- A small cross wall in a ball switch, used at three places between two upright walls 15 mm apart and 4 mm thick.
- Datum: pivot of the upper rocker, x to the right, z up.
- First place, x = 14: the rocker's lowered arm must come to rest level on it, its underside at z = −3.6 , ending at x = 14.9.
- The 10 mm ball then rolls off to the right and falls between x = 14 and x = 30 on to a lower rocker, whose blade sweeps up to z = −18.
- Second and third places, x = 30, one above the other: together they stop the ball from about z = −15 to z = +8.
- Loads: a 4 g ball and the rocker's knock.
- Pressed in by hand without glue, into slots in the walls 5.92 mm high and 4 mm wide; sheet wood. 12,000 a year.

One shape has to work as a stop for the arm and, doubled, as a wall for the ball. It is a rectangle of 4 mm birch plywood, laser-cut, 15 mm long between the walls and 12 mm high.

The height comes from the first place. With its top at −3.6 mm, under the arm, its lower edge is at −15.6 mm, 2.4 mm above the sweep of the lower blade. Two of them, edge to edge on the far side, make a wall 24 mm high up to +8.4 mm.

Being 4 mm thick, the pieces at x = 14 and 30 leave a 12 mm shaft for the 10 mm ball. The arm's underside overlaps the first one by 2.9 mm.

A tab 6 mm high at each end goes through the wall and finishes flush, with a 0.4 mm lead-in. The shoulders beside the tabs keep the walls 15 mm apart.

CAD program (CadQuery, mm):

```python
"""Baffle, drawn about its own middle: x from wall to wall, y up, z through the sheet (the brief's x)."""

import cadquery as cq

T = 4
LEAD_IN = 0.4  # on every tab's tip
TAB = 6
GAUGE = 7
TRACK_W = GAUGE + 2 * T
BAFFLE_H = 12


def cross_tenons(width, tab):
    """Tabs into two walls that stand this far apart."""
    return cq.Workplane("XY").box(width + 2 * T, tab, T).edges("|Z").chamfer(LEAD_IN)


width = TRACK_W
height = BAFFLE_H

result = cq.Workplane("XY").box(width, height, T).union(cross_tenons(width, TAB))
```
